- Drives one rotor shaft of a small quadcopter from a motor pinion, 5.33 times slower. 400,000 a year.
- Datum: top of the shaft's collar, z up along the shaft.
- Pinion: PA6, 9 teeth, module 0.3, 20°, profile shift +0.35; axis 8.55 mm away; teeth from z 2.7 to 6.0.
- Shaft: 2.55 mm knurled seat above a 4.2 mm collar.
- Bronze bush above: 2.5 mm bore, 5 mm outside, lower face z 5.6. The gear pushes the rotor's 0.6 N lift into it and, in the middle of its end play, clears it by about 0.2 mm.
- Motor can: top at z 2.4, its near side 4.3 mm from the shaft axis.
- Torque up to 7.5 N·mm at 5,300 rpm, with no lubrication after assembly.

The ratio and the pinion fix the teeth: 48 of module 0.3, with a profile shift of −0.35 to keep the 8.55 mm centres. The tooth load is small, 7.5 / 7.2 = 1.04 N, so moulded acetal is enough. It slides well against PA6 and bronze without grease.

The teeth run from z 3.0 to 5.1, above the motor can and within the pinion's length. A 4.6 mm hub runs from the collar to z 5.4, which leaves the 0.2 mm gap under the bush. Its 5.4 mm length keeps the wheel square on the shaft. The bore is 2.53 mm, a light press on the knurl's core.

The web is 1 mm thick, about the same as the rim under the teeth, with six 2 mm holes. Three gates feed it evenly, so that the rim stays round. They sit on small pads 4.8 mm from the axis, outside the bush, so no gate scar touches the thrust face.

CAD program (CadQuery, mm):

```python
"""Main gear. The top of the shaft's collar, the brief's datum, lies at z = 20 here."""

import math
import cadquery as cq

DRAFT = 0.75  # bosses and core pins
MODULE = 0.3
GEAR_TEETH = 48
SHIFT = 0.35
BACKLASH = 0.07
GEAR_Z = (23, 25.1)
GATE_R, GATE_ANGLES = 4.8, (30, 150, 270)  # pads on the gear's web take its gates, clear of the thrust face
BUSH_L = 2.5
BUSH_Z = (16.5, 25.6)
GEAR_SEAT_D = 2.55
SHAFT_COLLAR = (4.2, 0.8)
END_FLOAT = 0.2
SHAFT_COLLAR_Z = BUSH_Z[0] + BUSH_L + END_FLOAT
GEAR_HUB_Z = (SHAFT_COLLAR_Z + SHAFT_COLLAR[1], BUSH_Z[1] - END_FLOAT)
KNURL_FIT = 0.01


def polar(r, angle):
    return (r * math.cos(math.radians(angle)), r * math.sin(math.radians(angle)))


def rod(d, z0, z1):
    return cq.Workplane("XY", origin=(0, 0, z0)).circle(d / 2).extrude(z1 - z0)


def peg(d, tip, root, at=(0, 0), draft=DRAFT):
    """A round boss or core pin, d across at the height tip, that thickens toward its root."""
    length = abs(tip - root)
    return cq.Workplane(obj=cq.Solid.makeCone(
        d / 2 + length * math.tan(math.radians(draft)), d / 2, length,
        cq.Vector(*at, root), cq.Vector(0, 0, 1 if tip > root else -1),
    ))


def teeth(count, shift, phase=0, z=0):
    """An involute wheel's outline, 20 degrees; the first tooth points to phase."""
    pitch = MODULE * count / 2
    base, tip, root = pitch * math.cos(math.radians(20)), pitch + MODULE * (0.92 + shift), pitch - MODULE * (1.25 - shift)
    unrolled = lambda r: math.tan(math.acos(base / r)) - math.acos(base / r)
    thick = MODULE * (math.pi / 2 + 2 * shift * math.tan(math.radians(20))) - BACKLASH / 2
    half = lambda r: math.degrees(thick / 2 / pitch + unrolled(pitch) - unrolled(max(r, base)))
    radii, step = [root + (tip - root) * k / 4 for k in range(5)], 360 / count
    outline = cq.Workplane("XY", origin=(0, 0, z)).moveTo(*polar(root, phase - half(root)))
    for k in range(count):
        middle = phase + 360 * k / count
        up, down = [polar(r, middle - half(r)) for r in radii], [polar(r, middle + half(r)) for r in radii[::-1]]
        outline = (
            outline.spline(up[1:], includeCurrent=True)
            .lineTo(*down[0])
            .spline(down[1:], includeCurrent=True)
            .threePointArc(polar(root - MODULE / 10, middle + step / 2), polar(root, middle + step - half(root)))
        )
    return outline.close()


low, high = GEAR_Z
part = teeth(GEAR_TEETH, -SHIFT, 180 / GEAR_TEETH, low).extrude(high - low)
part = part.cut(rod(11.4, low, low + 0.55)).cut(rod(11.4, high - 0.55, high))
for end in GEAR_HUB_Z:
    part = part.union(peg(4.6, end, low + 1))
for angle in GATE_ANGLES:
    part = part.union(peg(1.3, GEAR_HUB_Z[1], low + 1, polar(GATE_R, angle)))

holes = (
    cq.Workplane("XY", origin=(0, 0, GEAR_HUB_Z[0] - 1))
    .polarArray(4.1, 0, 360, 6)
    .circle(1)
    .moveTo(0, 0)
    .circle((GEAR_SEAT_D - 2 * KNURL_FIT) / 2)
    .extrude(BUSH_Z[1] - GEAR_HUB_Z[0] + 1)
)
part = part.cut(holes)

result = part.faces("<Z").edges(cq.selectors.RadiusNthSelector(0)).chamfer(0.3)
```
